- Middle section of a servo case, between two covers with rebates 38.6×18.4, 1.1 deep, above and 38.9×18.6, 0.85 deep, below; passes a 41×20.6 mm opening. 200,000 a year, -10 to 55 °C.
- Heights from the upper seam, x from mid-length; lower seam at -21.
- x -10.1: ball bearing 6×13×3.5, underside at 2.2, 270 N sideways. Below, from -2: sensor 11×11×5 with 5.0 bush, 1.5 peg at (-3.9, -3.9) from the axis, 2×5 clamping screw with 7.0 flange beside it, and 3.0 shaft rising through the bearing.
- x 1.4: pin bush 3.2×1.5 from -1.15. A 15.3 wheel turns at 0.5 to 1.5 and enters sideways.
- x 10.2: motor 16×18 from -2, with 6.0 boss, 1.5 key hole 5.5 outward, M1.6 threads 11 apart, 3.2 pinion up to 1.8. Pin bush 3.2×1.5 from 3.35, inside a turning 7.6 hollow.
- Gear seats true within 0.125.
- Four 1.7 case screws on 35.4×15.4; lead passage 5.8×2.8 at -22, through the end wall by the sensor; circuit board's top at -20.3.

Every seat must hold its place against the others, so one moulding in PA6-GF30 carries them all on a 2 mm deck. Walls are 1.6 with 0.6 degrees of draft, which leaves at least 0.2 round the motor.

The bearing sits on a hollow boss, 5.99 across with a 3.4 bore for the sensor's shaft. At 270 N, 1.75 above its shoulder, it sees 270 x 1.75 / 18.7 = 25 MPa there. Its foot sees more, as the sensor's bush hollows it to 5.04 and the wheel's way flattens one side: 270 x 3.95 / 34.6 = 31 MPa.

The outer bush stands on a hood 5.8 wide, small enough for the 7.6 hollow turning round it. A window in the hood lets wheel and motor pinion mesh, while the motor's 6.03 pilot stays a full ring. The bearing boss and the hood are trimmed to leave a way 15.9 wide, so the 15.3 wheel slides in with 0.3 a side.

Four crush beads grip the sensor, and its screw boss stops 0.05 short so that the screw clamps it. The case screws pass through corner columns, cored from both ends.

CAD program (FreeCAD, mm):

```python
"""Middle case. z = 0 is the lower seam, so the upper seam is at 21; lead_z and board_z count from the servo's underside, at -6.1."""

import math
import FreeCAD as App
import Part
from FreeCAD import Vector

length, width, corner_r = 40.5, 20.2, 0.5
bottom_h, case_h = 6.1, 21.0
wall_draft, shut_draft = 0.6, 3.0
wall, deck_t, inside_r = 1.6, 2.0, 0.4
lip_l, lip_w, lip_t, lip_h = 38.4, 18.3, 0.9, 1.0
skirt_l, skirt_w, skirt_h = 38.7, 18.4, 0.8  # the lip that locates the bottom cover
lead_in = 0.3
screw_dx, screw_dy = 35.4, 15.4
screw_clear_d = 2.0
column_r = 1.9
last_centres, centres = 11.5, 8.8
output_x = -10.1
centre_x = output_x + last_centres
motor_x = centre_x + centres
end_play = 0.05
pin_bush_d, pin_bush_length, bush_press = 3.2, 1.5, 0.03  # knurled outside, the same either way up
first_z = 0.4
second_z = 4.9
centre_pin_z, outer_pin_z = (z - end_play - pin_bush_length for z in (first_z, second_z))
lower_bearing_width = 3.5  # 686 open, static rating 440 N
bearing_bore = 6.0
bearing_play = 0.01
lower_bearing_z = 2.2
journal_d = bearing_bore - bearing_play
well_r, well_h, seat_boss_d = 8.2, 0.3, 5.6
gate_half = 7.95  # half the way through which gear 1 slides in between the bosses
hood_d, hood_back, hood_bore, hood_room = 5.8, 0.7, 3.9, 2.45  # narrower than the motor's pilot
boss_d, boss_bore = 7.8, 3.4
rib_t, well_wall_h, bulkhead_h = 1.0, 3.0, 4.5
bead_d, bead_dy, bead_crush = 0.6, 7.0, 0.04  # crush beads that grip the sensor
lead_z = 5.1
neck_w = 5.8
neck_h = 2.8
motor_d = 16.0
motor_boss_d = 6.0
motor_boss_h = 1.0
pilot_play = 0.03
motor_screw_d = 1.6
motor_screw_dy = 11.0
motor_screw_sink = 0.8
motor_key_x, motor_key_d, motor_key_h = 5.5, 1.4, 0.8  # a peg under the deck enters a hole in the motor's face, which sets its polarity
pot_a = 11.0
pot_h = 5.0
pot_bush_d = 5.0
pot_bush_h = 2.5
pot_peg_at = (-3.9, -3.9)
pot_peg_d = 1.5
pot_boss, pot_play, pot_nip = 4.2, 0.15, 0.05  # the boss stops short by the nip, so the screw clamps the sensor as it seats
pot_screw_l = 5.0
pot_pilot_d = 1.55
pot_screw_x = output_x + (pot_a + pot_boss) / 2 + pot_play
board_t = 0.8
board_z = 6.0
ledge_xs, ledge_w = (-13.0, -1.6), 0.9

ceiling = case_h - deck_t
board_top = board_z + board_t - bottom_h


def turned(points):
    """A round piece, from the (diameter, z) corners of half its section."""
    corners = [Vector(d / 2, 0, z) for d, z in points]
    return Part.Face(Part.makePolygon(corners + corners[:1])).revolve(Vector(0, 0, 0), Vector(0, 0, 1), 360)


def outline(corner, z):
    """A closed wire at z from the points of its +x +y corner, mirrored to the other three. The middle three points are an arc."""
    corners = []
    for sx, sy in ((1, 1), (-1, 1), (-1, -1), (1, -1)):
        points = [Vector(sx * x, sy * y, z) for x, y in corner]
        if sx * sy < 0:
            points.reverse()
        corners.append(points)
    edges = []
    for i, points in enumerate(corners):
        m = len(points) // 2
        head = points[:m]
        tail = points[m + 1:] + [corners[(i + 1) % 4][0]]
        edges += [Part.LineSegment(a, b).toShape() for a, b in zip(head, head[1:])]
        edges.append(Part.Arc(*points[m - 1:m + 2]).toShape())
        edges += [Part.LineSegment(a, b).toShape() for a, b in zip(tail, tail[1:])]
    return Part.Wire(edges)


def rounded(l, w, r, z, inset=0):
    """Plan of a rectangle with rounded corners."""
    x, y, r = l / 2 - inset, w / 2 - inset, r - inset
    k = r * (1 - math.sqrt(0.5))
    return outline([(x, y - r), (x - k, y - k), (x - r, y)], z)


def between_blocks(l, w, z, inset=0):
    """Plan of a rectangle less the four blocks that tie the screw holes to the corners of the case."""
    x, y, r = l / 2 - inset, w / 2 - inset, column_r + inset
    cx, cy = screw_dx / 2, screw_dy / 2
    k = r * math.sqrt(0.5)
    return outline([(x, cy - r), (cx, cy - r), (cx - k, cy - k), (cx - r, cy), (cx - r, y)], z)


def hood_plan(z, inset=0):
    r = hood_d / 2 - inset
    x1, x2 = motor_x, motor_x + hood_back
    return Part.Wire([
        Part.Arc(Vector(x2, -r, z), Vector(x2 + r, 0, z), Vector(x2, r, z)).toShape(),
        Part.LineSegment(Vector(x2, r, z), Vector(x1, r, z)).toShape(),
        Part.Arc(Vector(x1, r, z), Vector(x1 - r, 0, z), Vector(x1, -r, z)).toShape(),
        Part.LineSegment(Vector(x1, -r, z), Vector(x2, -r, z)).toShape(),
    ])


def drafted(plan, z, height, angle=wall_draft, blend=0):
    """A plan extruded up or down, its sides leaning in by the angle and its far edges blended."""
    inset = abs(height) * math.tan(math.radians(angle))
    prism = Part.makeLoft([plan(z, 0), plan(z + height, inset)], True, True)
    if blend:
        far = [e for e in prism.Edges if abs(e.CenterOfMass.z - z - height) < 0.01]
        prism = prism.makeFillet(blend, far)
    return prism


def hung_block(x, y, l, w, height):
    """A drafted block that hangs from the ceiling."""
    def plan(z, inset):
        dx, dy = l / 2 - inset, w / 2 - inset
        return Part.makePolygon([Vector(x + sx * dx, y + sy * dy, z)
                                 for sx, sy in ((-1, -1), (1, -1), (1, 1), (-1, 1), (-1, -1))])
    return drafted(plan, ceiling, -height)


def gate_side(x, z):
    """The space beyond the drafted plane that bounds the way of gear 1."""
    space = Part.makeBox(20, 40, 40, Vector(0, -20, -20))
    space.rotate(Vector(0, 0, 0), Vector(0, 1, 0), -wall_draft)
    space.translate(Vector(x, 0, z))
    return space


def hood_window():
    """The opening in the hood toward gear 1. The core forms it through the motor's pilot, which stays a full ring."""
    slope = math.tan(math.radians(shut_draft))
    r = hood_d / 2 + (deck_t - well_h) * slope
    height = deck_t + hood_room
    window = Part.makeCone(r, r - height * slope, height, Vector(motor_x, 0, ceiling))
    return window.cut(gate_side(centre_x + gate_half, case_h + hood_room))


def peg(d, long):
    """A round peg on z = 0 with a lead-in at its tip."""
    return turned([(0, 0), (d, 0), (d, long - lead_in), (d - lead_in, long), (0, long)])


def hung_peg(d, long, x, y):
    """A peg that points down from the ceiling."""
    part = peg(d, long)
    part.rotate(Vector(0, 0, 0), Vector(1, 0, 0), 180)
    part.translate(Vector(x, y, ceiling))
    return part


def bush_pocket():
    bore, depth = pin_bush_d - bush_press, pin_bush_length - 0.1
    return turned([(0, 0), (bore, 0), (bore, depth - 0.2), (pin_bush_d + 0.2, depth), (0, depth)])


def motor_pilot():
    bore, depth = motor_boss_d + pilot_play, motor_boss_h + 0.1
    return turned([(0, 0), (bore + 2 * lead_in, 0), (bore, lead_in), (bore, depth), (0, depth)])


def bearing_boss():
    top = lower_bearing_z + lower_bearing_width - 0.1
    boss = turned([(0, -well_h), (boss_d, -well_h), (boss_d - 0.1, lower_bearing_z), (journal_d, lower_bearing_z),
                   (journal_d, top - lead_in), (journal_d - 2 * lead_in, top), (0, top)])
    return boss.cut(gate_side(last_centres - gate_half, 0))


def screw_way():
    mouth = screw_clear_d + 0.22
    return turned([(0, -skirt_h), (mouth, -skirt_h), (screw_clear_d, case_h / 2), (mouth, case_h + lip_h), (0, case_h + lip_h)])


def grommet_notch(way):
    """The notch in the end wall about the lead's axis: closed above (1) or below (-1), and flaring toward its open side."""
    flare = neck_h * math.tan(math.radians(shut_draft))
    x = -length / 2 + wall + 0.5
    corners = [Vector(x, -neck_w / 2, way * neck_h / 2), Vector(x, neck_w / 2, way * neck_h / 2),
               Vector(x, neck_w / 2 + flare, -way * neck_h / 2), Vector(x, -neck_w / 2 - flare, -way * neck_h / 2)]
    return Part.Face(Part.makePolygon(corners + corners[:1])).extrude(Vector(-wall - 20, 0, 0))


body = drafted(lambda z, inset: rounded(length, width, corner_r, z, inset), 0, case_h)
skirt = drafted(lambda z, inset: rounded(skirt_l, skirt_w, corner_r, z, inset), 0, -skirt_h, shut_draft)
lip = Part.Face(rounded(lip_l, lip_w, corner_r, case_h)).extrude(Vector(0, 0, lip_h))
lip = lip.makeFillet(lead_in, [e for e in lip.Edges if e.CenterOfMass.z > case_h + lip_h - 0.01])
lip = lip.cut(Part.Face(between_blocks(lip_l - 2 * lip_t, lip_w - 2 * lip_t, case_h)).extrude(Vector(0, 0, lip_h)))
case = body.multiFuse([skirt, lip]).removeSplitter()

# Room for motor, sensor and board, with the ledges that the board lies against
case = case.cut(drafted(lambda z, inset: between_blocks(length - 2 * wall, width - 2 * wall, z, inset),
                        -skirt_h, skirt_h + ceiling, blend=inside_r))
ledges = [hung_block(x, side * (width / 2 - wall - 0.2), rib_t + 0.3, 2 * ledge_w, ceiling - board_top)
          for x in ledge_xs for side in (-1, 1)]
case = case.multiFuse(ledges).removeSplitter()

# Bulkhead under the centre pin, and the sensor's well with its crush beads, peg hole and screw boss
bulkhead = hung_block(motor_x - motor_d / 2 - 0.9, 0, rib_t + 0.3, width - 2 * wall + 1, bulkhead_h)
well_walls = [hung_block(output_x + side * (pot_a + rib_t + 2 * pot_play) / 2, 0, rib_t, pot_a - 3, well_wall_h)
              for side in (-1, 1)]
case = case.multiFuse([bulkhead] + well_walls).removeSplitter()
beads = [hung_peg(bead_d, well_wall_h - lead_in, output_x + sx * (pot_a + bead_d - 2 * bead_crush) / 2, sy * bead_dy / 2)
         for sx in (-1, 1) for sy in (-1, 1)]
case = case.multiFuse(beads).removeSplitter()
case = case.cut(Part.makeCylinder(pot_peg_d / 2 + 0.05, deck_t, Vector(output_x + pot_peg_at[0], pot_peg_at[1], ceiling)))
case = case.fuse(hung_block(pot_screw_x, 0, pot_boss, pot_boss, pot_h - pot_nip)).removeSplitter()
case = case.cut(Part.makeCylinder(pot_pilot_d / 2, pot_screw_l + 0.6, Vector(pot_screw_x, 0, ceiling - pot_h)))

# Well for gear 1, with the seat of the centre pin
case = case.cut(Part.makeCylinder(well_r, well_h, Vector(centre_x, 0, case_h - well_h)))
case = case.fuse(Part.makeCylinder(seat_boss_d / 2, well_h + first_z - 0.15, Vector(centre_x, 0, case_h - well_h))).removeSplitter()

# Hood over the motor pinion, which carries the outer pin, and the motor's pilot, key and screws
case = case.fuse(drafted(hood_plan, case_h - well_h, well_h + second_z - 0.15, shut_draft)).removeSplitter()
case = case.cut(hood_window())
case = case.cut(motor_pilot().translated(Vector(motor_x, 0, ceiling)))
case = case.cut(Part.makeCone(hood_bore / 2 + 0.05, hood_bore / 2, deck_t + hood_room, Vector(motor_x, 0, ceiling)))
case = case.fuse(hung_peg(motor_key_d, motor_key_h, motor_x + motor_key_x, 0)).removeSplitter()
for x, z in ((centre_x, centre_pin_z), (motor_x, outer_pin_z)):
    case = case.cut(bush_pocket().translated(Vector(x, 0, case_h + z)))
for y in (-motor_screw_dy / 2, motor_screw_dy / 2):
    case = case.cut(Part.makeCylinder(motor_screw_d / 2 + 0.1, deck_t, Vector(motor_x, y, ceiling)))
    case = case.cut(Part.makeCylinder(motor_screw_d + 0.15, motor_screw_sink, Vector(motor_x, y, case_h - motor_screw_sink)))

# Hollow boss for the lower bearing and the sensor's shaft
case = case.fuse(bearing_boss().translated(Vector(output_x, 0, case_h))).removeSplitter()
case = case.cut(Part.makeCone(pot_bush_d / 2 + 0.05, pot_bush_d / 2 + 0.01, pot_bush_h + 0.3, Vector(output_x, 0, ceiling)))
case = case.cut(Part.makeCone(boss_bore / 2 + 0.1, boss_bore / 2, deck_t + lower_bearing_z + lower_bearing_width, Vector(output_x, 0, ceiling)))

# Screw holes, cored from both ends, and the notch for the grommet
for sx in (-1, 1):
    for sy in (-1, 1):
        case = case.cut(screw_way().translated(Vector(sx * screw_dx / 2, sy * screw_dy / 2, 0)))
case = case.cut(grommet_notch(1).translated(Vector(0, 0, lead_z - bottom_h)))

result = case.removeSplitter()
Part.show(result)
```
